- This part closes the back of a small see-through gearbox and holds its motor. Datum: motor axis at the motor's front face; x back, y across, z up, in mm.
- Motor: 20 round, 15 over top and bottom flats, 25 long; front boss 6 across, 1.6 long. It goes in from behind with a pinion 6.8 across. It draws 2 W and gets warm.
- Front half: eight-sided, 28.4 wide, z −12.8 to 17.7; joint x −8.7; two 2 mm tapping screws from the front, y ±13.8, z 1.6.
- Gear pins, 2 across: y ±5, z 8.7, rear ends x −1.1, or up to 0.5 further back. Gears push back to x −2.8. Tooth forces: 6 N.
- Motor cover: slides in from behind to x 11.4; radius 14 about z 1.6. Side barbs reach |y| 14.65, 3.4 high. Skirt inside: 18.6 wide in front, 18.2 at x 24.
- Gear cover: closes the front half's top. Its tongue lies in this part's roof, 14.2 wide at the joint and 6.4 at its tip, x −5.7.
- Mount: carries the case on two runners, outer faces y ±11.5, undersides z −12.8 at the joint. Its stops stand behind their rear ends at x −1.15.
- Indoor toy, 30,000 a year.

One clear ABS moulding does both jobs, which saves a joint between gears and motor and keeps their centres true.

The motor's front 2 mm sits in a socket with 0.1 mm of room all round. Six small ribs touch the can and centre it, so only they need a close size. The hole ahead of it is 7.3 mm, and the 6.8 mm pinion passes through.

The pin seats are 2.04 mm and end 0.6 mm behind a pin of nominal length. A pin 0.5 mm too long still lets the case close.

Behind the socket a floor, 1.5 mm thick at its root and 0.95 mm at its rear end, and a saddle form the cradle. A window in each shoulder of the saddle lets heat out. Two posts catch the cover's barbs, and two ribs on the floor guide its skirt, so a push from the side stays off the latches. Posts and vents need two slides in the mould; the rest draws lengthwise.

CAD program (FreeCAD, mm):

```python
"""Rear case. The brief's datum, the motor's axis at its front face, lies at x 26.2, y 0, z 17.16 here; the axes point the same way."""

import FreeCAD as App
import Part
from FreeCAD import Vector
from math import radians, sin, sqrt, tan

WALL, RIB = 1.2, 1.0
ROOF = 1.1  # thinner than the walls, so that the wheels clear it by 0.3
DRAFT, ROUND_DRAFT = 0.6, 1.0  # beside gears and on long walls; on wide round walls and in bearings
CORNER, EDGE = 0.5, 0.7  # inside corners, outside edges
GAP = 0.1  # between neighbouring mouldings
PLAY = 0.2  # on the diameter, round the motor
SEAT = 0.04  # on the diameter of a seat that a metal part slides into
LEAD_IN = 0.3
SIDES = (1, -1)
MODULE = 0.5
PINION_TEETH, WHEEL_TEETH, OUTPUT_TEETH = 11, 29, 35
SHIFT = 0.3  # pinions out, acetal wheels in; the output gear keeps full teeth, which ABS needs to fill
SHAFT_D = 2.0
PIN_X = 7.1
PIN_LENGTH = 18.0
PIN_FLOAT = 0.6  # behind each gear shaft: an ISO 2338 pin may be 0.5 over its length, and the case must still close
STACK_REAR = 23.4
WORM_MODULE = 0.7
WORM_WHEEL_TEETH = 12
WORM_WHEEL_SHIFT = -0.15
WORM_PITCH_D = 4.8
WORM_WHEEL_R = WORM_MODULE * (WORM_WHEEL_TEETH / 2 + WORM_WHEEL_SHIFT)
AXLE_Z = 8.8
SHAFT_Z = AXLE_Z + WORM_WHEEL_R + WORM_PITCH_D / 2
CENTRES = MODULE * (PINION_TEETH + WHEEL_TEETH) / 2
OUTPUT_CENTRES = MODULE * ((PINION_TEETH + OUTPUT_TEETH) / 2 + SHIFT)
PIN_Y = CENTRES / 2  # both gear shafts are as far from the motor as from each other, so the stack may begin on either
PIN_Z = SHAFT_Z + sqrt(OUTPUT_CENTRES**2 - PIN_Y**2)
MOTOR_Z = PIN_Z - CENTRES * sin(radians(60))
SEAM = 17.5
CASE_REAR = 25.0
CASE_HALF, CASE_BOTTOM, CASE_TOP = 14.2, 4.4, 34.9
BILGE_Z, EAVE_Z, ROOF_HALF, CASE_CORNER = 10.0, 30.0, 10.0, 2.2
KEEL_HALF = 6.4
RUNNER_Y = 11.5  # outer face of the two runners that the case stands on
LUG_Y, LUG_Z, LUG_D = 13.8, 18.8, 4.7
PAD_D = 3.8
KEY_Y, KEY_Z, KEY_D, KEY_LENGTH = 9.0, 8.6, 1.2, 1.5
TONGUE_ROOT, TONGUE_TIP, TONGUE_LENGTH = 7.1, 3.2, 3.0
PILOT, CLEARANCE = 1.6, 2.2
MOTOR_X = 26.2
MOTOR_D = 20.0
MOTOR_FLATS = 15.0
SOCKET_END, PINION_WAY = 28.2, 7.3
CENTRING_R, CENTRING_Y = 0.6, 4.0  # six ribs in the socket touch the can
GUIDE_FOOT, GUIDE_IN, GUIDE_OUT, GUIDE_TOP = 6.6, 8.3, 9.25, 11.2  # two ribs on the floor, inside the cover's skirt
FLOOR_Z, FLOOR_THICKNESS, FLOOR_HALF, FLOOR_END, KERB_TOP = 8.0, 1.5, 11.0, 50.4, 12.0
CRADLE_END, CRADLE_HALF, CRADLE_WALL = 37.3, 14.0, 1.3
SADDLE_TOP, SADDLE_HALF, SADDLE_FOOT, RIDGE_TOP = 26.9, 9.3, 21.2, 28.2
VENT_FRONT, VENT_REAR, VENT_BOTTOM, VENT_TOP = 30.5, 35.7, 23.2, 26.9
POST_FRONT, POST_REAR, POST_IN, POST_OUT, POST_BOTTOM, POST_TOP, POST_CORNER = 31.6, 40.4, 13.3, 15.4, 10.0, 22.4, 1.8
POST_NOTCH, POST_WINDOW, POST_FLUTE_X = (38.8, POST_REAR, 14.6, 17.2), (35.2, 37.0, 13.2, 15.8), 33.7
COVER_FRONT, COVER_REAR, COVER_R, COVER_Z = 37.6, 52.6, 14.0, 18.8
COVER_PLAY = 0.15
LATCH_FRONT = 35.2
LATCH_HEIGHT = 3.4


def both_sides(points):
    """A symmetric outline from its right half, given from the bottom up."""
    return [*points, *((-u, v) for u, v in reversed(points))]


def corners(u0, u1, v0, v1):
    return (u0, v0), (u1, v0), (u1, v1), (u0, v1)


def edges_at(part, x):
    """The edges that lie in one plane across the unit."""
    return [e for e in part.Edges if abs(e.CenterOfMass.x - x) < 0.01]


def box(x0, x1, y0, y1, z0, z1):
    return Part.makeBox(x1 - x0, y1 - y0, z1 - z0, Vector(x0, y0, z0))


def pair(shape):
    """A shape and its mirror image on the other side of the unit."""
    return [shape, shape.mirror(Vector(0, 0, 0), Vector(0, 1, 0))]


def section(x, points, inset=0.0, corner=0.0):
    """A wire across the unit through counterclockwise (y, z) points, rounded by corner and then moved in by inset."""
    points = [Vector(x, y, z) for y, z in points]
    count = len(points)
    normals = [Vector(1, 0, 0).cross(points[(i + 1) % count] - points[i]).normalize() for i in range(count)]
    mitres = [(normals[i - 1] + normals[i]) * (1 / (1 + normals[i - 1].dot(normals[i]))) for i in range(count)]
    if not corner:
        moved = [p + m * inset for p, m in zip(points, mitres)]
        return Part.makePolygon(moved + moved[:1])
    radius = corner - inset
    arcs = []
    for i in range(count):
        centre = points[i] + mitres[i] * corner
        middle = (normals[i - 1] + normals[i]).normalize()
        arcs.append((centre - normals[i - 1] * radius, centre - middle * radius, centre - normals[i] * radius))
    edges = []
    for i, arc in enumerate(arcs):
        edges.append(Part.Arc(*arc).toShape())
        edges.append(Part.LineSegment(arc[2], arcs[(i + 1) % count][0]).toShape())
    return Part.Wire(edges)


def drafted(points, x0, x1, draft=DRAFT, inset=0.0, corner=0.0):
    """A bar from x0 back to x1 that narrows by the draft."""
    end = inset + (x1 - x0) * tan(radians(draft))
    return Part.makeLoft([section(x0, points, inset, corner), section(x1, points, end, corner)], True, True)


def peg(x0, x1, y, z, radius, draft=0.0):
    """A round bar along x that narrows from x0 to x1 by the draft."""
    length, base, direction = abs(x1 - x0), Vector(x0, y, z), Vector(x1 - x0, 0, 0)
    if not draft:
        return Part.makeCylinder(radius, length, base, direction)
    return Part.makeCone(radius, radius - length * tan(radians(draft)), length, base, direction)


def countersunk(x0, x1, y, z, radius, sink_radius):
    """A hole from x0 to x1 with a 90 degree countersink at x0."""
    sink = Part.makeCone(sink_radius, radius, sink_radius - radius, Vector(x0, y, z), Vector(x1 - x0, 0, 0))
    return peg(x0, x1, y, z, radius).fuse(sink)


def case_outline(inset=0.0):
    """The eight-sided section of the gear chamber; an inset of one wall leaves the thinner roof."""
    top = CASE_TOP + inset * (1 - ROOF / WALL)
    return both_sides([(KEEL_HALF, CASE_BOTTOM), (CASE_HALF, BILGE_Z), (CASE_HALF, EAVE_Z), (ROOF_HALF, top)])


def motor_outline(x, grow=0.0):
    """The 130 frame: a round with two flats."""
    r, h = MOTOR_D / 2 + grow, MOTOR_FLATS / 2 + grow
    w = sqrt(r**2 - h**2)
    a, b, c, d = (Vector(x, y, MOTOR_Z + z) for y, z in corners(-w, w, -h, h))
    return Part.Wire([
        Part.LineSegment(a, b).toShape(),
        Part.Arc(b, Vector(x, r, MOTOR_Z), c).toShape(),
        Part.LineSegment(c, d).toShape(),
        Part.Arc(d, Vector(x, -r, MOTOR_Z), a).toShape(),
    ])


def motor_block(grow, draft):
    """The motor's outline along the length of its socket."""
    end = grow - (SOCKET_END - CASE_REAR) * tan(radians(draft))
    return Part.makeLoft([motor_outline(CASE_REAR, grow), motor_outline(SOCKET_END, end)], True, True)


def tongue_way(grow=0.0):
    """The gear cover's tongue, cut down through the roof."""
    root, tip = TONGUE_ROOT + grow, TONGUE_TIP + grow
    end, z = SEAM + TONGUE_LENGTH + grow, CASE_TOP - 1.5 * WALL
    points = [Vector(SEAM, -root, z), Vector(end, -tip, z), Vector(end, tip, z), Vector(SEAM, root, z)]
    return Part.Face(Part.makePolygon(points + points[:1])).extrude(Vector(0, 0, 2 * WALL))


def runner_outline():
    """One of the two runners under the chamber's lower slopes."""
    slope = (BILGE_Z - CASE_BOTTOM) / (CASE_HALF - KEEL_HALF)
    return [*((y, CASE_BOTTOM) for y in (RUNNER_Y - WALL, RUNNER_Y)),
            *((y, CASE_BOTTOM + (y - KEEL_HALF) * slope + WALL) for y in (RUNNER_Y, RUNNER_Y - WALL))]


def cover_way():
    """The room that the motor cover and its two latches slide into."""
    half, latch = COVER_R + COVER_PLAY, LATCH_HEIGHT / 2 + 2 * GAP
    return [
        peg(CRADLE_END, COVER_REAR, 0, COVER_Z, half, -ROUND_DRAFT),
        drafted(corners(-POST_IN, POST_IN, POST_BOTTOM - 1, POST_TOP + 1), POST_FRONT, POST_REAR, -DRAFT),
        box(LATCH_FRONT - 2 * GAP, CRADLE_END + 2 * GAP, -half, half, COVER_Z - latch, COVER_Z + latch),
    ]


def latch_windows():
    return box(LATCH_FRONT - 2 * GAP, COVER_FRONT + GAP, -POST_OUT - 1, POST_OUT + 1,
               COVER_Z - LATCH_HEIGHT / 2 - 2 * GAP, COVER_Z + LATCH_HEIGHT / 2 + 2 * GAP)


def saddle_vents():
    """A window in each shoulder of the saddle lets the motor cool."""
    return pair(box(VENT_FRONT, VENT_REAR, SADDLE_HALF + RIB, POST_OUT, VENT_BOTTOM, VENT_TOP))


inner = CASE_REAR - WALL
floor_top, inside = FLOOR_Z + FLOOR_THICKNESS, CRADLE_HALF - CRADLE_WALL
lugs = [(s * LUG_Y, LUG_Z) for s in SIDES]
pins = [(s * PIN_Y, PIN_Z) for s in SIDES]
keys = [(s * KEY_Y, KEY_Z) for s in SIDES]

# Latch posts, each with two windows, a flute and two lugs that guide the cover
post = box(POST_FRONT, POST_REAR, POST_IN, POST_OUT, POST_BOTTOM, POST_TOP)
post = post.makeFillet(POST_CORNER, [e for e in edges_at(post, POST_FRONT) if e.BoundBox.YLength > 1 and e.BoundBox.ZLength < 0.01])
for x0, x1, z0, z1 in (POST_NOTCH, POST_WINDOW):
    post = post.cut(box(x0, x1, POST_IN - 1, POST_OUT + 1, z0, z1))
post = post.cut(box(POST_FLUTE_X - RIB / 2, POST_FLUTE_X + RIB / 2, POST_OUT - WALL / 3, POST_OUT, POST_BOTTOM + RIB, POST_TOP - RIB))
for room in cover_way():
    post = post.cut(room)
post = post.cut(latch_windows()).removeSplitter()

# Shell, runners and screw lugs
case = drafted(case_outline(), SEAM, CASE_REAR, corner=CASE_CORNER)
case = case.makeFillet(EDGE, edges_at(case, CASE_REAR))
case = case.fuse(pair(drafted(runner_outline(), SEAM, CASE_REAR))).removeSplitter()
case = case.fuse([peg(SEAM, CASE_REAR, y, z, LUG_D / 2, DRAFT) for y, z in lugs]).removeSplitter()
chamber = drafted(case_outline(WALL), SEAM, inner, inset=WALL, corner=CASE_CORNER)
chamber = chamber.makeFillet(CORNER, edges_at(chamber, inner))
case = case.cut(chamber)
case = case.fuse([peg(inner, SEAM, y, z, LUG_D / 2 - GAP, DRAFT) for y, z in lugs]).removeSplitter()
case = case.cut(tongue_way(GAP))

# Two keys reach into the front case's lower corners
case = case.fuse([peg(inner, SEAM, y, z, KEY_D / 2 + LEAD_IN, DRAFT) for y, z in keys]).removeSplitter()
case = case.fuse([peg(SEAM, SEAM - KEY_LENGTH, y, z, KEY_D / 2, 2) for y, z in keys]).removeSplitter()

# Cradle: a floor with kerbs, and a saddle over the motor
root = CASE_REAR - EDGE
case = case.fuse(drafted(corners(-FLOOR_HALF, FLOOR_HALF, FLOOR_Z, floor_top), root, FLOOR_END)).removeSplitter()
kerb = [(FLOOR_HALF - 1, FLOOR_Z + 0.2), (FLOOR_HALF, FLOOR_Z + 0.3), (CRADLE_HALF, BILGE_Z + 0.3), (CRADLE_HALF, KERB_TOP),
        (inside, KERB_TOP), (inside, KERB_TOP - 1), (FLOOR_HALF - 1, floor_top - 0.2)]
case = case.fuse(pair(drafted(kerb, root, CRADLE_END))).removeSplitter()
saddle_outside = both_sides([(CRADLE_HALF, SADDLE_FOOT), (CRADLE_HALF, SADDLE_FOOT + CRADLE_WALL), (SADDLE_HALF + CRADLE_WALL, RIDGE_TOP),
                             (SADDLE_HALF, RIDGE_TOP), (SADDLE_HALF, SADDLE_TOP)])
saddle_inside = both_sides([(inside, SADDLE_FOOT), (inside, SADDLE_FOOT + RIB), (SADDLE_HALF + CRADLE_WALL, SADDLE_TOP - CRADLE_WALL)])
saddle = drafted(saddle_outside + saddle_inside[::-1], root, CRADLE_END)
case = case.fuse(saddle.cut(saddle_vents())).removeSplitter()
case = case.fuse(pair(post)).removeSplitter()

# Two ribs guide the cover's skirt at its stiff rear end, so that a push from the side never reaches the latches
guide = [(GUIDE_FOOT, FLOOR_Z + FLOOR_THICKNESS / 2), (GUIDE_OUT, FLOOR_Z + FLOOR_THICKNESS / 2), (GUIDE_OUT, GUIDE_TOP), (GUIDE_IN, GUIDE_TOP)]
case = case.fuse(pair(drafted(guide, CASE_REAR, FLOOR_END))).removeSplitter()

# Socket for the front of a 130 motor, 20 round and 15 over the flats
case = case.fuse(motor_block(WALL + GAP, DRAFT)).removeSplitter()
case = case.cut(motor_block(PLAY / 2, -DRAFT))
ribs = [(s * CENTRING_Y, MOTOR_Z + t * (MOTOR_FLATS / 2 + CENTRING_R)) for s in SIDES for t in SIDES]
ribs += [(s * (MOTOR_D / 2 + CENTRING_R), MOTOR_Z) for s in SIDES]
case = case.fuse([peg(CASE_REAR, SOCKET_END - LEAD_IN, y, z, CENTRING_R) for y, z in ribs]).removeSplitter()
case = case.fuse(peg(CASE_REAR, MOTOR_X, 0, MOTOR_Z, PINION_WAY / 2 + WALL)).removeSplitter()

# Seats of the gear shafts
case = case.fuse([peg(STACK_REAR, MOTOR_X, y, z, PAD_D / 2) for y, z in pins]).removeSplitter()
for y, z in pins:
    case = case.cut(countersunk(STACK_REAR, PIN_X + PIN_LENGTH + PIN_FLOAT, y, z, (SHAFT_D + SEAT) / 2, SHAFT_D / 2 + LEAD_IN))
case = case.cut(countersunk(MOTOR_X, inner, 0, MOTOR_Z, PINION_WAY / 2, PINION_WAY / 2 + LEAD_IN))
for y, z in lugs:
    case = case.cut(countersunk(SEAM, CASE_REAR, y, z, PILOT / 2, CLEARANCE / 2))

result = case.removeSplitter()
Part.show(result)
```
